- Closes six lockers from behind, keeps the cabinet square and carries its electronics.
- Datum: the cabinet's centre, seen from the front, as (x, z).
- Skin around it: 609 × 751 mm inside, corners 70.5 mm.
- Shelf flanges, for 3 mm rivets: x = ±92 and ±225, z = -290, -43.5 and 159.5.
- Behind it: cover posts, M4, at (±230, -302) and (±230, 298); circuit board, M3, at ±50 and ±60 about (-112, 69); standby battery, M4, at ±76 and ±26 about (-187, -122); speaker, M3, at ±31 about (-187, 248).
- Cables pass at (0, 69), (0, 328) and (-62, -310).
- A release rod must reach each latch: at (17, 22) and (-17, -22) from the levels z = -130, 73 and 265.
- A 150 N sideways push at the roof.
- 200 a year.

A flat sheet riveted to every shelf is the simplest brace against leaning, and it gives the electronics a wall to sit on. I use 2 mm 5052, laser cut, so all the holes come in one operation and keep their places to each other.

The wall is held by the shelves alone, so what the upper rivets push into it, the lower ones must take out again. If nothing else braces the cabinet, 150 N at the roof, 667 mm above the lowest row, racks it with 100 N m. Spread over the twelve rivets by their distance from the group's middle, that gives the worst corner one 57 N sideways and 64 N up or down, together about 85 N, which is little for a 3 mm rivet.

The outline is 606.6 × 748.6 mm with 69.3 mm corners. That leaves 1.2 mm all round, so it slides into the skin even if the skin's rolled corners vary.

Posts, board, battery and speaker go on pressed-in nuts and standoffs, because nobody can hold a nut inside a closed locker. Cable holes are 22 mm for rubber grommets. The release holes are only 8 mm, enough for a rod and too small for a hand. Anodising finishes it.

The model, in build123d:

```python
"""Back wall, drawn from the cabinet's centre but seen from behind: x runs opposite to the brief's, and y is the brief's z."""

from build123d import *

CLINCH_HOLE = {3: 4.2, 4: 5.4, 6: 8.7}
RIVET_HOLE = 3.1
BOARD_EDGE = 5
DOCK_AT = (-25, 132)
CAB_X, CAB_W, CAB_Z, CAB_TOP, CAB_R = 37, 612, 395, 1149, 72
CAB_H, CAB_MID = CAB_TOP - CAB_Z, (CAB_TOP + CAB_Z) / 2
SHEET_T = 1.5
SKIN_PLAY = 1.2  # round the back wall
SEAMS_Z = (493, 739.5, 942.5)
LINER_HALF = 291
LINER_GAP = 12
DIVIDER_HALF = 26
BACK_T = 2
SHELF_RIVET_DROP = 11
PAN_HALF = 80
STAY_DROP = 17
RELEASE_D, RELEASE_AT = 8, (17, 22)  # with the back cover unscrewed, a rod reaches each latch's hand release
LOCK_BOARD_AT, LOCK_BOARD, LOOM_HOLE_D = (-75, 841), (110, 130), 22
SCREEN_LOOM_Z, DOCK_LOOM_Z = 1100, 462
SPEAKER_AT, SPEAKER_PITCH = (-150, 1020), 62
STANDBY_AT = (-150, 650)
STANDBY_HOLES = (76, 26)
BACK_POSTS = [(CAB_X + x, z) for x in (-230, 230) for z in (470, 1070)]
LINER_TOP = CAB_TOP - SHEET_T - LINER_GAP
CEILINGS_Z = (SEAMS_Z[1] - SHEET_T / 2, SEAMS_Z[2] - SHEET_T / 2, LINER_TOP - SHEET_T)
LATCHES_Z = [z - STAY_DROP - PAN_HALF for z in CEILINGS_Z]
ADD = Mode.ADD
CUT = Mode.SUBTRACT
SIDES = (-1, 1)


def level(z):
    """Sketch in x and y; extrudes upward."""
    return Plane.XY.offset(z)


def four(x, y, centre=(0, 0)):
    return [(centre[0] + i * x, centre[1] + j * y) for i in SIDES for j in SIDES]


def pair(pitch, centre=(0, 0)):
    return [(centre[0] + side * pitch / 2, centre[1]) for side in SIDES]


def grown(size, by):
    """A rounded rectangle's sizes, larger by that much all round."""
    return size[0] + 2 * by, size[1] + 2 * by, size[2] + by


def rounded(width, height, radius, *centres):
    with BuildSketch() as sketch:
        with Locations(*(centres or [(0, 0)])):
            RectangleRounded(width, height, radius)
    return sketch.sketch


def discs(d, centres):
    with BuildSketch() as sketch:
        with Locations(*centres):
            Circle(d / 2)
    return sketch.sketch


def pad(sketch, plane, amount, mode=ADD):
    extrude(plane * sketch, amount, dir=plane.z_dir, mode=mode)


def holes(d, centres, plane, depth):
    pad(discs(d, centres), plane, depth, CUT)


CAB = (CAB_W, CAB_H, CAB_R)


def on_back(x, z):
    """Turns a point measured from the robot's middle and the floor, seen from the front, into the wall's own x and y."""
    return CAB_X - x, z - CAB_MID


SHELF_W, SHELF_X = LINER_HALF - DIVIDER_HALF, (LINER_HALF + DIVIDER_HALF) / 2
BACK_RIVETS = [(CAB_X + side * SHELF_X + x, z - SHELF_RIVET_DROP) for side in SIDES for x in (-SHELF_W / 4, SHELF_W / 4) for z in SEAMS_Z]
RELEASE_HOLES = [(CAB_X + side * RELEASE_AT[0], z + side * RELEASE_AT[1]) for z in LATCHES_Z for side in SIDES]
LOCK_BOARD_POSTS = four(LOCK_BOARD[0] / 2 - BOARD_EDGE, LOCK_BOARD[1] / 2 - BOARD_EDGE, LOCK_BOARD_AT)
STANDBY_SCREWS = four(*STANDBY_HOLES, STANDBY_AT)
LOOM_HOLES = [(CAB_X, LOCK_BOARD_AT[1]), (CAB_X, SCREEN_LOOM_Z), (DOCK_AT[0], DOCK_LOOM_Z)]

with BuildPart() as part:
    pad(rounded(*grown(CAB, -SHEET_T - SKIN_PLAY)), level(0), BACK_T)
    for d, centres in ((RIVET_HOLE, BACK_RIVETS), (CLINCH_HOLE[4], BACK_POSTS + STANDBY_SCREWS), (CLINCH_HOLE[3], LOCK_BOARD_POSTS + pair(SPEAKER_PITCH, SPEAKER_AT)),
                       (LOOM_HOLE_D, LOOM_HOLES), (RELEASE_D, RELEASE_HOLES)):
        holes(d, [on_back(*p) for p in centres], level(0), BACK_T)

result = part.part
```
